Behind the rear door of a firefighting robot stands its cooler. The door gives access to it and lets its air in.
- It closes an opening 594 wide and 684 mm high from outside. Measure from the opening's lower corner on the hinge side.
- Two surface hinges: M5 screws 5 mm in from that edge, at heights 161, 197, 485 and 521. They must be fastened from outside only.
- Quarter-turn lock with a 22 mm body at 560 across, 341 up; its face is 70 × 64 mm.
- 2 m³/s of air must pass at no more than 7 m/s through the door's own openings. Separate grilles go behind these.
- Rain, soot and bare hands.
- 40 doors a year.

The air needs 2 / 7 = 0.29 m² out of an opening of 0.41 m², so the door is little more than a frame. I cut it flat from 3 mm DC01, 614 × 704 mm, to lap the opening by 10 mm all round.

Three windows of 550 × 190 mm leave two cross bars of 29 mm, which tie the long sides together. A single window would leave the sides free to bow. Together the windows pass the air at about 6.5 m/s.

The lock would fall half into the middle window, so a solid land 104 mm square stays there and carries its face. The hinge holes are 6.4 mm, for clinch nuts, since nobody can hold a nut behind a closed door. They leave 6.8 mm to the windows. The edges of rim and windows are broken by 0.3 mm before painting, because people grip them.

The part in CadQuery (millimetres):

```python
"""Door.

y runs from the robot's middle and z from the ground: the opening's lower corner on the hinge side lies at y = -290, z = 230.
The outer face lies on x = 0."""

import cadquery as cq

SIDES = (-1, 1)  # right, left; x is forward
BUTTON = 22
PANEL_FIT = 0.3
CLINCH = {5: (6.4, 8.7, 2), 6: (8.7, 11, 4)}  # self-clinching nuts: hole, body and height
PANEL_T = 3
DOOR_Y = (-300, 314)
DOOR_Z = (220, 924)
MESH_Y = 275
MESH_H = 190
MESH_Z = (354, 573, 792)
HINGE_Z = (409, 733)
HINGE_Y = -302
DOOR_LOCK = (270, 571)


def plate(w, h, r, *centres):
    """Panels with rounded corners, standing on x = 0."""
    return cq.Workplane("YZ").pushPoints(centres).rect(w, h).extrude(PANEL_T).edges("|X").fillet(r)


HINGE_SCREWS = [[(HINGE_Y + u * 17, z + v * 18) for z in HINGE_Z for v in SIDES] for u in SIDES]  # on the panel, on the door


def span(limits, less=0):
    return limits[1] - limits[0] - 2 * less


def middle(*limits):
    return tuple((a + b) / 2 for a, b in limits)


door = (
    plate(span(DOOR_Y), span(DOOR_Z), 14, middle(DOOR_Y, DOOR_Z))
    .cut(plate(2 * MESH_Y, MESH_H, 6, *[(0, z) for z in MESH_Z]))
    .union(plate(104, 104, 8, (DOOR_LOCK[0] - 18, DOOR_LOCK[1])))  # land for the lock
    .pushPoints([DOOR_LOCK])
    .circle((BUTTON + PANEL_FIT) / 2)
    .cutThruAll()
    .pushPoints(HINGE_SCREWS[1])
    .circle(CLINCH[5][0] / 2)
    .cutThruAll()
)

result = door
```
